In a laser cutting head, this piece holds the upper lens at its distance from the lower one. Heights count from a ledge inside the head.

- Head: 37 mm bore above the ledge, open at the top at 66.4 mm.
- Below the ledge, a lens cell ends 0.1 mm down. It is shifted sideways to centre the beam and must stay free.
- Above the head, a tube with a 30 mm bore holds the upper lens, 29.9 mm across, whose underside belongs at 72.4 mm. A rubber ring presses it down. The tube's screws have 0.2 mm of play all round, and only this piece can centre it on the head.
- The beam's way is 25 mm wide above and below.
- Stray light at 1,070 nm mustn't be reflected, and nothing may shed dust or vapour.
- 200 a year.

The lens's height depends on this one length, so the spacer stands on the ledge and carries the glass directly: 72.4 mm from end to end. Because it rests on the ledge and not on the lens cell, the 0.1 mm gap stays open and the cell can still be shifted.

It is turned from 6061 and drilled through at 25 mm, in line with the bores above and below. The lower part is 36.95 mm across and slides into the head. At 65.9 mm it steps down to a 29.95 mm neck, which enters the upper tube and bears on the rim of the lens. With 0.05 mm of play on the diameter in each bore, the spacer also centres the tube on the head, to within 0.05 mm. The step lies 0.5 mm below the head's top, so the tube seats on the head and not on the spacer. Black anodising dulls reflections, though how well at 1,070 nm is to be tested, and unlike paint it doesn't shed or give off vapour near the lenses.

The part in CadQuery (millimetres):

```python
"""Lens spacer. Its foot, which stands on the head's ledge, lies at z = -2.4."""

import cadquery as cq

LEAD = 0.5  # the step lies so far below the head's top
PLAY = 0.05  # clearance of a spigot, off the shaft
HEAD_X = (-60, 64)
LENS_D = 30
APERTURE = 26
COLLIMATE_X = 70
CELL_SPAN = (-14, -2.5)
SPACER_D = 37

SPACER_FOOT = CELL_SPAN[1] + 2 * PLAY
step = HEAD_X[1] - LEAD
edge = 0.3

result = (
    cq.Workplane("XY", origin=(0, 0, SPACER_FOOT))
    .circle((SPACER_D - PLAY) / 2)
    .extrude(step - SPACER_FOOT)
    .edges("%CIRCLE")
    .chamfer(edge)
    # spigot
    .faces(">Z")
    .workplane()
    .circle((LENS_D - PLAY) / 2)
    .extrude(COLLIMATE_X - step)
    .faces(">Z")
    .edges()
    .chamfer(edge)
    # bore
    .faces(">Z")
    .workplane()
    .hole(APERTURE - 1)
    .edges(cq.selectors.RadiusNthSelector(0))
    .chamfer(edge)
)
```
